- Needed: 300 a year of a plate that roofs the closed end of a chip conveyor's trough, so that chips and coolant run to the inlet and don't land on the sprockets.
- Datum: the trough's underside and the outer face of its end wall, which is 3 mm thick and 135 mm high.
- Nothing may stand above 135 mm.
- On both sides a strip slopes inwards and down at 40°, starting 110.7 mm from the centre line at a height of 135 mm.
- A 2 mm stainless deflector continues the roof. It starts 95 mm from the datum at a height of 126 mm, falls at 22°, and needs a bed to be fixed to.
- Scrapers swing round below, up to a height of 100 mm.
- No load but falling chips and splash.

From the end wall's top edge down to the deflector's start there are 9 mm of fall in 92 mm, so the deck slopes at 5.5°. That drains coolant towards the inlet, and its underside stays well above the scrapers.

The side strips close in as the deck falls, so its outline tapers from about 217 to 196 mm to meet them. At the front a lip 24 mm long is bent down to the deflector's 22°. It gives the stainless sheet a flat bed for spot welds. The lip is only 160 mm wide, which keeps it clear of the strips as they converge.

It is 2 mm S235, laser-cut with one bend of 2 mm inside radius, then welded to the end wall and strips and coated with them.

The part in OpenSCAD (millimetres):

```openscad
// Tail deck. Falls toward the inlet between the rims.

$fn = 96;
eps = 0.01;

WIDTH = 230;
WALL = 3;
SHEET = 2; // mild steel is bent to an inside radius of one thickness
HALF = WIDTH / 2;
INSIDE = HALF - WALL;
TAIL_TOP = 135;
HEAD_TOP = 420;
RIM_ANGLE = 40;
RIM_X = INSIDE - SHEET * sin(RIM_ANGLE);
DECK_ANGLE = 5.5;
DECK_LENGTH = 92;
DECK_LIP = 24;
LIP_WIDTH = 160;
DEFLECTOR_ANGLE = 22;

function step(point, heading, length) =
    point + length * [cos(heading), sin(heading)];

function arc(centre, radius, from, to, steps = ceil($fn / 12)) =
    [for (i = [0 : steps]) step(centre, from + (to - from) * i / steps, radius)];

// A symmetric outline from its right-hand edge.
function both_sides(edge) =
    concat(edge, [for (i = [len(edge) - 1 : -1 : 0]) [-edge[i][0], edge[i][1]]]);

// Half the width between the rims at a height.
function between_rims(z) = RIM_X - (TAIL_TOP - z) / tan(RIM_ANGLE);

DECK_START = [WALL + SHEET * sin(DECK_ANGLE), TAIL_TOP];
DECK_EDGE = step(DECK_START, -DECK_ANGLE, DECK_LENGTH);
LIP_END = step(DECK_EDGE, -DEFLECTOR_ANGLE, DECK_LIP);

// A point on the underside of the deck, in y and z.
function underside(run) =
    step(step(DECK_START, -DECK_ANGLE, run), -90 - DECK_ANGLE, SHEET);

// Section of the bent sheet, in y and z.
module section() {
    bend = step(DECK_EDGE, -90 - (DECK_ANGLE + DEFLECTOR_ANGLE) / 2,
                2 * SHEET / cos((DEFLECTOR_ANGLE - DECK_ANGLE) / 2));
    polygon(concat(
        [DECK_START],
        arc(bend, 2 * SHEET, 90 - DECK_ANGLE, 90 - DEFLECTOR_ANGLE),
        [LIP_END, step(LIP_END, -90 - DEFLECTOR_ANGLE, SHEET)],
        arc(bend, SHEET, 90 - DEFLECTOR_ANGLE, 90 - DECK_ANGLE),
        [underside(0)]
    ));
}

// Plan of the deck, tapered to the rims, with the narrower lip in front.
module outline() {
    rear = underside(-eps);
    front = underside(DECK_LENGTH - SHEET / 2);
    polygon(both_sides([
        [between_rims(rear[1]), rear[0]],
        [between_rims(front[1]), front[0]],
        [LIP_WIDTH / 2, front[0]],
        [LIP_WIDTH / 2, DECK_EDGE[0] + DECK_LIP]
    ]));
}

intersection() {
    rotate([90, 0, 90])
        linear_extrude(height = 2 * INSIDE, center = true)
            section();
    linear_extrude(height = HEAD_TOP)
        outline();
}
```
